- Lower half of a toy robot's right arm. It meets the upper half in the plane of the shoulder axis. Distances run outward along that axis from the arm's inner face.
- Shared outline: shoulder 23.2 mm wide; elbow 12.6 mm in radius at 18.6; forearm ahead, turned 29° outward, ending 24.6 from the elbow, about 26 mm across.
- Hub: 11 mm across to 2.0; collar 14.6 mm to 3.5; ten-sided cam, 11 mm across flats, to 9.0; then 9.5 mm to 18.1.
- Spring leaf, 15.6 × 5 × 0.25 mm, 301 stainless: must press on the cam from below and hold the arm's 8 N·mm.
- Upper half: 2 mm pegs, 3 mm long, at 14.3, 8.2 before and behind the axis; a screw boss at 24.4, 10.5 ahead, for a 2.2 × 6.5 screw from below.
- Hand: eight-sided neck, 16.8 mm over corners, with a flange inside the wrist.
- Loads: 70 N on the hand, 50 N on the elbow.
- 200,000 a year.

Parting the arm through the hub's axis lets leaf, hub and hand be laid in from above, and each half leaves the tool straight. It is ABS with 1.8 mm walls.

The leaf lies loose across two ledges with 14.2 mm between them, 5.4 mm below the axis. That bends it 0.35 mm on a flat of the cam. At 48EI/L³ = 21 N/mm, less 0.08 mm of play, it presses with 5.7 N and holds 5.7·1.8 = 10 N·mm. Stops 15.8 mm apart keep it from creeping endwise.

The wall behind the collar stops the arm from being pulled off. Two ribs, 1.7 mm thick at the foot and 1.5 mm at the seam, with 9.66 mm half bores carry the hub's outer part.

The leaf also pushes the halves apart, by up to 13 N on a corner, and the screw sits 18 mm further out. So the peg holes beside the hub are 2.1 mm across: 0.1 mm of play for solvent cement. The screw's head sits in a 4.6 mm well, out of sight from above. An eight-sided opening in the wrist's wall keeps the hand from turning.

The part in CadQuery (millimetres):

```python
"""Right arm bottom. It is drawn as the left one, with x outward from the arm's inner face, and mirrored at the end, so that its outside lies at -x.
SHOULDER_X, ARM_X, HUB_X and CAM_X are counted from the robot's middle; the arm's inner face lies at ARM_X."""

import math
import cadquery as cq

WALL = 1.8
DRAFT = 1.0
CLEAR = 2.4
WELL = 4.6
SEAT = 1.5
SIDES = (1, -1)
SHOULDER_X = 39.6
SHOULDER_R = 11.6
ARM_X = SHOULDER_X + 0.3
ELBOW_X = 18.6
ELBOW_ANGLE = 29
ELBOW_R, CUFF_LINE, WRIST = 12.6, 17.8, 24.6
FOREARM = [(14, 13.95), (WRIST + 1, 12.9)]  # along the forearm, radius
ARM_SCREW, ARM_PEGS = 12, [(14.3, s * 8.2) for s in SIDES]
ARM_PEG_D, CEMENT_PLAY = 2, 0.1  # the pegs beside the hub are cemented, and hold the halves shut against the detent spring
JOURNAL_D = 11
STUB_D = 9.5
HUB_X = (20.6, 23, 58)
CAM_X = (43.4, 48.9)
CAM_AF = 11
DETENT_L = 15.6
DETENT_T = 0.25
DETENT_SPAN = 14.2
DETENT_PRELOAD = 0.35
DETENT_SEAT = CAM_AF / 2 + DETENT_T - DETENT_PRELOAD


def toward(at, angle, length):
    return at[0] + length * math.cos(math.radians(angle)), at[1] + length * math.sin(math.radians(angle))


def tan(degrees):
    return math.tan(math.radians(degrees))


def on_forearm(body):
    """Places a body on the forearm: x runs to the hand, y to the outside."""
    return body.rotate((0, 0, 0), (0, 0, 1), ELBOW_ANGLE - 90).translate((ELBOW_X, 0, 0))


def peg(at, *profile):
    """A round feature about the upright line through at = (x, y), from its (diameter, z) corners."""
    corners = [(0, profile[0][1]), *[(d / 2, z) for d, z in profile], (0, profile[-1][1])]
    return cq.Workplane("XZ").polyline(corners).close().revolve(360, (0, 0), (0, 1)).translate((at[0], at[1], 0))


def spindle(*profile):
    """A body of revolution about x, from its (x, radius) corners."""
    corners = [(profile[0][0], 0), *[(x, -r) for x, r in profile], (profile[-1][0], 0)]
    return cq.Workplane("XZ").polyline(corners).close().revolve(360, (0, 0), (1, 0))


def arm_form(wall=0.0):
    """The lower half of the left arm; with wall, the room inside it."""
    r = ELBOW_R - wall
    top, low = (0.5 if wall else 0), -20
    forearm = (
        cq.Workplane("XZ")
        .moveTo(-r, 0)
        .threePointArc((-r * math.sqrt(0.5), r * math.sqrt(0.5)), (0, r))
        .threePointArc(*[(s, radius - wall) for s, radius in FOREARM])
        .lineTo(FOREARM[-1][0], 0)
        .close()
        .revolve(360, (0, 0), (1, 0))
    )
    shoulder = (
        cq.Workplane(cq.Plane(origin=(-1, 0, 0), xDir=(0, 0, 1), normal=(1, 0, 0)))
        .circle(SHOULDER_R - wall)
        .extrude(ELBOW_X + 2 - 1 + 1 - 0 if False else ELBOW_X + 1)
    )
    # the drafted ends at the shoulder and at the wrist
    inner_end = (
        cq.Workplane("XZ")
        .polyline([(wall - top * tan(DRAFT), top), (60, top), (60, low), (wall - low * tan(DRAFT), low)])
        .close()
        .extrude(60, both=True)
    )
    wrist_end = (
        cq.Workplane("XZ")
        .polyline([(-60, top), (WRIST - wall + top * tan(DRAFT), top), (WRIST - wall + low * tan(DRAFT), low), (-60, low)])
        .close()
        .extrude(60, both=True)
    )
    return on_forearm(forearm).union(shoulder).intersect(inner_end).intersect(on_forearm(wrist_end))


def wrist_key(grow=0.0):
    """The hand's eight-sided neck, which the forearm traps and keeps from turning."""
    return cq.Workplane("YZ", origin=(WRIST - 3, 0, 0)).polygon(8, 2 * (8.4 + grow)).extrude(4)


def arm_half():
    """The lower half of the left arm. Ribs carry the hub; the detent spring lies in a pocket, on two ledges."""
    (cam0, cam1), end = [x - ARM_X for x in CAM_X], HUB_X[2] - ARM_X
    screw = toward((ELBOW_X, 0), ELBOW_ANGLE - 90, ARM_SCREW)

    room = arm_form(WALL)
    for x in (cam1 + 0.1, end - 2.2):
        room = room.cut(cq.Workplane("XY", origin=(x + 0.85, 0, -14)).rect(1.8, 26).extrude(15, taper=0.7))
    room = room.cut(peg(screw, (WELL + 2.4, 1), (WELL + 2.75, -16)))
    for at in ARM_PEGS:
        room = room.cut(peg(at, (4.1, 1), (4.36, -12)))

    body = arm_form()
    under = body.translate((0, 0, 0.35))
    chevron = (
        cq.Workplane("XY", origin=(0, 0, -20))
        .polyline([(9.5, -3.4), (6.2, 0), (9.5, 3.4), (8.5, 3.4), (5.2, 0), (8.5, -3.4)])
        .close()
        .extrude(18)
    )
    body = body.cut(on_forearm(chevron).cut(under))
    notch = (  # the line round the forearm
        cq.Workplane("XZ")
        .polyline([(CUFF_LINE - 0.9, 14.4), (CUFF_LINE, 13.45), (CUFF_LINE + 0.9, 14.4)])
        .close()
        .revolve(360, (0, 0), (1, 0))
    )
    body = body.cut(on_forearm(notch))
    groove = cq.Workplane("XY", origin=(3.9, 0, -20)).rect(0.6, 14).extrude(18)
    body = body.cut(groove.cut(under)).cut(room)
    bore = spindle((-1, JOURNAL_D / 2 + 0.08), (cam0, JOURNAL_D / 2 + 0.08), (cam0 + 1, STUB_D / 2 + 0.08), (end + 0.3, STUB_D / 2 + 0.08))
    body = body.cut(bore).cut(on_forearm(wrist_key(0.1)))

    span, stop, rim = DETENT_SPAN / 2, DETENT_L / 2 + 0.1, DETENT_SEAT - 2.4
    ledge = [(span - 0.15, 12), (span, DETENT_SEAT), (stop, DETENT_SEAT), (stop + 0.4, rim), (12, rim), (12, 12)]
    fence = [(span - 0.15, 12), (span + 0.1, rim), (12, rim), (12, 12)]
    inside = arm_form(WALL / 2)
    for outline, x0, x1 in ((ledge, cam0, cam1 + 1), (fence, 1, cam0)):
        for s in SIDES:
            block = cq.Workplane("YZ", origin=(x0, 0, 0)).polyline([(s * y, -z) for y, z in outline]).close().extrude(x1 - x0)
            body = body.union(block.intersect(inside))
    for at in ARM_PEGS:
        body = body.cut(peg(at, (ARM_PEG_D + 0.6, 0.1), (ARM_PEG_D + CEMENT_PLAY, -0.3), (ARM_PEG_D + CEMENT_PLAY - 0.06, -4)))
    return body.cut(peg(screw, (CLEAR, 1), (CLEAR, -SEAT), (WELL, -SEAT), (WELL + 0.3, -16)))


result = arm_half().mirror("YZ")
```
